Close the top of a small cassette housing that carries eight dispensing tips, and keep the tips' band from lifting. The housing is glass-filled polypropylene, and the closed cassette goes through 30 autoclave cycles at 121 °C.

Datum: the housing's rim, at the middle of its long edge on the rotor's side. The rim measures 37 x 89.4 mm with 2.5 mm corners. Four bosses for 2.2 mm countersunk screws stand 13 and 30 mm in from that edge, 41.6 mm either side of the middle.

The band lies flat in the housing, its top face 19.5 mm below the rim and its centreline 29.5 mm in. Tubes of 2.3 mm rise from it at 9 mm pitch, the innermost 4.5 mm either side of the middle. They bend away toward the rotor and stay at least 8.2 mm below the rim. Wiping the tips may push the band up with 10 N in all.

The cassette's other half begins 4 mm above the rim. Quantity: 1,000 a year.

A flat plate closes the housing, and two posts under it reach down to hold the band, so no extra clamp is needed. It is moulded in the housing's own glass-filled polypropylene: both then grow alike in the autoclave, and the screws aren't dragged sideways.

The plate is 1.5 mm thick and follows the rim's outline. Its four holes are countersunk, so the screw heads stay below the surface and 2.5 mm remains to the cassette's other half.

The posts are 19.5 mm long and just touch the band. They stand 18 mm either side of the middle, halfway between two tubes, with about 2 mm free on each side. Each tapers from 2.6 mm at the plate to 1.9 mm, for 1° of draft.

At 5 N a post, the thin end sees 5 / 2.9 = 1.7 MPa. Taken at its thinnest all along, and with a modulus of 5,000 MPa, a post buckles at π² x 5,000 x 0.67 / (4 x 19.5²) = 22 N, four times the load.

A plain plate is too limp to keep the band down. Its screws hold it only at the ends, 83.2 mm apart, and each post pushes 23.6 mm in from them. With 37 x 1.5³ / 12 = 10.4 mm⁴, and no help from clamped ends, it bows up at the posts by 5 x 23.6² x (3 x 83.2 - 4 x 23.6) / (6 x 5,000 x 10.4) = 1.4 mm, and the band lifts as far. So a rib runs under it along the line of the posts, 6 mm deep and 76 mm long, which tapers from 1 mm at the plate to 0.8 mm for the same draft. Plate and rib together have 91 mm⁴, nearly nine times as much, for a lift of about 0.16 mm. The rib stays 2.2 mm clear of the tubes, and ends 3.6 mm short of the screws' centres, clear of their bosses.

The model, in OpenSCAD:

```openscad
// Lower lid, as fitted. z = 0 is the housing's rim and y = 0 its middle;
// x = 0 lies 44 mm outside the brief's datum edge, on the rotor's side.

$fn = 96;

eps = 0.01;
DRAFT = 1;
TIP_X = -16.5;
PUMP = [-90, -88, 168];
PITCH = 9;
CASE_Y = 44.7;
CASE_WALL = 1.5;
CASE_R = 2.5;
LOWER = [44, 81, -25, -2.5];
NOZZLE_X = TIP_X - PUMP[0];
LOWER_SCREWS = [for (x = [57, 74], y = [-41.6, 41.6]) [x, y]];
POST_D = 2.6;
POST_LENGTH = -(LOWER[2] + 2 * CASE_WALL - LOWER[3]);
RIB_T = 1;
RIB_DEPTH = 6;  // the tubes begin 8.2 below the rim
RIB_LENGTH = 76;

module case_plan(case) {
    offset(r = CASE_R)
        offset(delta = -CASE_R)
            translate([case[0], -CASE_Y])
                square([case[1] - case[0], 2 * CASE_Y]);
}

// Countersunk screw hole, open at both faces of the lid
module screw_hole() {
    rotate_extrude()
        polygon([
            [0, -eps],
            [1.2, -eps],
            [1.2, 0.5],
            [2.2, CASE_WALL],
            [2.2, CASE_WALL + eps],
            [0, CASE_WALL + eps]
        ]);
}

module cassette_lid(case, screws) {
    difference() {
        linear_extrude(CASE_WALL)
            case_plan(case);
        for (p = screws)
            translate(p)
                screw_hole();
    }
}

// Post hanging from z = 0, narrowing downwards by the draft
module post() {
    translate([0, 0, -POST_LENGTH])
        cylinder(
            h = POST_LENGTH + eps,
            r1 = POST_D / 2 - POST_LENGTH * tan(DRAFT),
            r2 = POST_D / 2 + eps * tan(DRAFT)
        );
}

// Outline of the rib across a width, narrowing downwards by the draft
module rib_view(width) {
    foot = width / 2 - RIB_DEPTH * tan(DRAFT);
    root = width / 2 + eps * tan(DRAFT);
    polygon([
        [-foot, -RIB_DEPTH],
        [foot, -RIB_DEPTH],
        [root, eps],
        [-root, eps]
    ]);
}

// Rib along y under the lid, drafted on its sides and ends
module rib() {
    intersection() {
        rotate([90, 0, 0])
            linear_extrude(2 * RIB_LENGTH, center = true)
                rib_view(RIB_T);
        rotate([90, 0, 90])
            linear_extrude(2 * RIB_LENGTH, center = true)
                rib_view(RIB_LENGTH);
    }
}

union() {
    cassette_lid(LOWER, LOWER_SCREWS);
    for (y = [-2 * PITCH, 2 * PITCH])  // posts that hold the tip band down
        translate([NOZZLE_X, y, 0])
            post();
    translate([NOZZLE_X, 0, 0])  // keeps the lid from bowing up at the posts
        rib();
}
```
